The objective of a fibre microscope needs a carrier that also joins the changeable tip to the rest of the nose. Datum: the seat against the tip; rearward is positive.

- **Tip:** a 7.0 mm socket, 3.3 mm deep, ahead of the seat, with a notch 1.7 mm wide and 2.4 mm long. An M1.6 x 2 set screw, held by your part at -1.3 mm, is the key; it stands out to 4.35 mm from the axis.
- **Front collar:** slips on thread first from behind, M9.5 x 0.5 inside. Its lip, bored 8.1 mm, pulls forward at +1.0 mm.
- **Rear barrel:** an M6.5 x 0.5 spigot, 4.5 mm long, enters from +12.5 mm.
- **Objective:** 5.5 mm across, rim 4.4 mm long, front edge at +0.3 mm. The fibre lies at -23.5 mm. Marks 3 micrometres apart must be resolved at 465 nm.

30 N may act sideways at -22.5 mm. We build 5,000 a year, without lens alignment.

Stainless 303 from bar suits a thin tube with threads. The objective's seat is bored 5.55 mm, so the lens drops in from behind against a shoulder, is bonded there and needs no alignment.

The bore ahead of the lens is the aperture stop. Resolving 3 micrometres takes a numerical aperture of 0.61 x 0.465 / 3 = 0.095, or 4.5 mm at 23.8 mm from the fibre. The bore is 5 mm, which gives 2.7 micrometres. It also runs 3.3 mm ahead of the lens's rim and guards the glass when the tip is off.

The pilot is 6.97 mm across and 3 mm long, with the key's hole tapped in its wall. The flange behind it is 8.9 mm, because it must pass the collar's thread, about 8.96 mm inside, and still catch the 8.1 mm lip. The body is 8 mm, so the collar slides freely.

The thread's bore leaves the thinnest wall, 0.6 mm under the groove at +7.5 mm. Bending there is about 41 MPa, well under the steel's yield of about 240.

The model, in CadQuery:

```python
"""Front barrel, drawn along Z with rearward positive.

Z = 0 is the tip's mouth; the brief's datum, the seat against the tip, lies at Z = 22.5 (TIP_END).
"""

import math
import cadquery as cq


def socket(d, mouth, floor):
    """The steps (diameter, z) of a flat-bottomed bore with a chamfered mouth."""
    return [(d + 0.3, mouth), (d, mouth + math.copysign(0.15, floor - mouth)), (d, floor)]


FINE_PITCH = 0.5
PILOT_D = 7
PILOT_L = 3
FIT = 0.03
TAP_LEAD = 2.5 * FINE_PITCH
TIP_END = 22.5
MOUNT_X = 36
BARREL_D, RING_LINES = 8, (28.6, 30)
BARREL_FLANGE = 8.9
FLANGE_L = 1
JOINT_X = MOUNT_X - FLANGE_L
JOINT_THREAD = 6.5
JOINT_L = 4.5
JOINT_TAP_X = JOINT_X - JOINT_L + 0.4 - TAP_LEAD
NOSE_KEY_D = 1.6
NOSE_KEY_TOP = 4.35
NOSE_KEY_AT = 1.3
NOSE_KEYS = (TIP_END - NOSE_KEY_AT, MOUNT_X + NOSE_KEY_AT)
FRONT_BARREL_OUT = [(6.6, TIP_END - PILOT_L), (PILOT_D - FIT, TIP_END - PILOT_L + 0.3), (PILOT_D - FIT, TIP_END), (BARREL_FLANGE, TIP_END),
                    (BARREL_FLANGE, TIP_END + FLANGE_L), (BARREL_D, TIP_END + FLANGE_L),
                    *[step for x in RING_LINES for step in ((BARREL_D, x - 0.25), (7.7, x), (BARREL_D, x + 0.25))], (BARREL_D, JOINT_X - 0.1), (7.8, JOINT_X)]
OBJECTIVE_X = 22.8
OBJECTIVE_D = 5.5
APERTURE = 5
GLUE = 0.05
OBJECTIVE_SEAT = [*socket(JOINT_THREAD - FINE_PITCH, JOINT_X, JOINT_TAP_X - 2 * FINE_PITCH),
                  (OBJECTIVE_D + GLUE, JOINT_TAP_X - 2 * FINE_PITCH - 0.4), (OBJECTIVE_D + GLUE, OBJECTIVE_X)]


def turned(steps):
    """A round solid about Z through steps (diameter, z)."""
    points = [(0, steps[0][1]), *[(d / 2, z) for d, z in steps], (0, steps[-1][1])]
    return cq.Workplane("XZ").polyline(points).close().revolve(360, (0, 0, 0), (0, 1, 0))


def rod(d, start, end):
    return cq.Workplane("XY", origin=(0, 0, start)).circle(d / 2).extrude(end - start)


nose_key = (
    cq.Workplane("YZ", origin=(-NOSE_KEY_TOP, 0, NOSE_KEYS[0]))
    .circle(NOSE_KEY_D / 2)
    .extrude(NOSE_KEY_TOP)
)

barrel = (  # its narrowest bore is the aperture stop and the objective's hood
    turned(FRONT_BARREL_OUT)
    .cut(rod(APERTURE, 0, MOUNT_X))
    .cut(turned(OBJECTIVE_SEAT))
    .cut(rod(JOINT_THREAD, JOINT_TAP_X, JOINT_X))
    .cut(nose_key)
)

result = barrel
```
